Inductive sensors, 12 mm across with a 4 mm rated range, ride along the axes of a gantry robot at up to 2 m/s. They need targets on the steel tubes beneath them to mark the reference points and the ends of travel. The sensor's tip passes 8.85 mm above the tube. At an end of travel it must switch 10 mm before a buffer is touched and stay switched through 50 mm of buffer stroke. A second sensor runs on a line 24 mm to one side and must not respond. Each target is held by M5 threads in a tube wall at least 6.35 mm thick. A year's robots take 480.

Length follows from the switching: 10 mm before the buffer plus 50 mm of stroke makes 60 mm. At 2 m/s that still gives a 30 ms signal.

Mild steel is what inductive sensors read best, so I saw the flag from S235 flat bar, 15.9 by 6.35 mm. The thickness brings its face to 2.5 mm from the sensor, well inside the 4 mm range. The width covers the 12 mm sensor with almost 2 mm to spare on each side, while the neighbouring sensor's edge stays 10 mm away.

Two countersunk M5 screws, 36 mm apart, keep the flag in line. Their heads finish flush, so nothing stands up into the gap. A 12 mm screw reaches 5.65 mm into the wall and doesn't come out inside the tube. Zinc keeps the small bare part from rusting.

The part in CadQuery (millimetres):

```python
"""Flag."""

import cadquery as cq

CLEAR = {5: 5.5, 6: 6.6, 8: 9, 10: 11, 12: 13.5, 16: 17.5, 20: 22}
FLAT_HEAD = 2.24  # ISO 10642 head, in diameters
PLATE = 6.35
FLAG_L, FLAG_W, FLAG_HOLES = 60, 15.875, 18

FLAG_SCREWS = [(-FLAG_HOLES, 0), (FLAG_HOLES, 0)]

flag = (
    cq.Workplane("XY")
    .box(FLAG_L, FLAG_W, PLATE, centered=(True, True, False))
    .faces(">Z")
    .workplane(origin=(0, 0, PLATE))
    .pushPoints(FLAG_SCREWS)
    .cskHole(CLEAR[5], FLAT_HEAD * 5, 90)
)

result = flag
```
